The lifting carriage of a 1,000 kg pallet truck is a welded box, and this is its front; heights are from the floor with the forks raised, widths from the centre line. It joins two 15 mm bearing plates with inner faces at 229 mm, a battery floor from 243 to 251 mm high, a top plate resting at 634, and side walls whose outer faces stand at 330 from 150 to 483 high and lean in to 283 at 540; on its front it carries two link lugs at 195 to 205, 424 high, with 2 kN each, and two ram lugs at 18.5 to 30.5, from 253 high to the top, where the ram lifts with up to 15.9 kN 118 mm ahead of the wall. A crank within 221 mm of the centre swings through below 233, and the wall also takes a 44 mm cable grommet at (271, 360), an M6 screw at (115, 588) and two M3 threads at -260 ± 9.55, 617 high, in each of 200 trucks a year.

The ram's offset gives 15.9 kN x 118 mm = 1.9 kN m, which the ram lugs spread over about 380 mm of wall. Their ends lie beside the top plate and the battery floor, so the wall is backed where they push and pull, and 6 mm of S355 is enough.

It is one flat laser-cut plate. Its outline follows the side walls, so that their ends weld against its back, and its top edge carries the top plate.

Below 242 mm the middle is cut out over the full 458 mm between the bearing plates. The crank then clears the edge by about 9 mm, and two legs remain down to 150 mm to close the box beside it. The openings for grommet and screws are made in the flat plate.

CAD program (build123d, mm):

```python
"""Front wall, drawn lying flat: x is the width from the centre line, to the right as seen from the front, y is the height from the floor, and the back lies on z = 0."""

from build123d import *

def mirrored(half):
    """An outline or a set of places, with its mirror image across x = 0."""
    return [*half, *[(-p[0], *p[1:]) for p in reversed(half)]]


SIDES = (-1, 1)
CAP_HEM = 634
FORK_LOW = 150
WALL_T = 6
SIDE_T = 5
CARRIAGE_HALF, NECK_HALF, SHOULDER_LOW, SHOULDER_HIGH = 330, 283, 483, 540
HANGER_X = 229
FLOOR_Z = 243
HARNESS_AT = (271, 360)
HARNESS_D = 44
JUNCTION_AT, CHARGE_AT, CHARGE_PITCH = (115, 588), (-260, 617), 19.1


def rounded(corners):
    """A polygon from (x, y) or (x, y, radius)."""
    with BuildSketch(mode=Mode.PRIVATE) as outline:
        Polygon(*[c[:2] for c in corners], align=None)
        for c in corners:
            if len(c) == 3:
                fillet(outline.vertices().sort_by_distance((*c[:2], 0))[0], c[2])
    return outline.sketch if outline.face().normal_at().Z > 0 else Sketch([-outline.face()])


def holes(d, *places):
    with BuildSketch(mode=Mode.PRIVATE) as sketch:
        with Locations(*places):
            Circle(d / 2)
    return sketch.sketch


SIDE_PATH = [(CARRIAGE_HALF, FORK_LOW), (CARRIAGE_HALF, SHOULDER_LOW), (NECK_HALF, SHOULDER_HIGH), (NECK_HALF, CAP_HEM)]


def carriage_outline():
    foot, low, high, top = SIDE_PATH
    return rounded(mirrored([foot, (*low, 3 * SIDE_T), (*high, 2 * SIDE_T), top]))


CHARGE_SCREWS = [(CHARGE_AT[0] + s * CHARGE_PITCH / 2, CHARGE_AT[1]) for s in SIDES]

with BuildPart() as wall:
    with BuildSketch():
        add(carriage_outline())
        with Locations((0, FLOOR_Z - 1)):
            RectangleRounded(2 * HANGER_X, FLOOR_Z, 3, align=(Align.CENTER, Align.MAX), mode=Mode.SUBTRACT)  # the crank swings here
        add([holes(HARNESS_D, HARNESS_AT), holes(6.6, JUNCTION_AT), holes(3, *CHARGE_SCREWS)], mode=Mode.SUBTRACT)
    extrude(amount=WALL_T)

result = wall.part
```
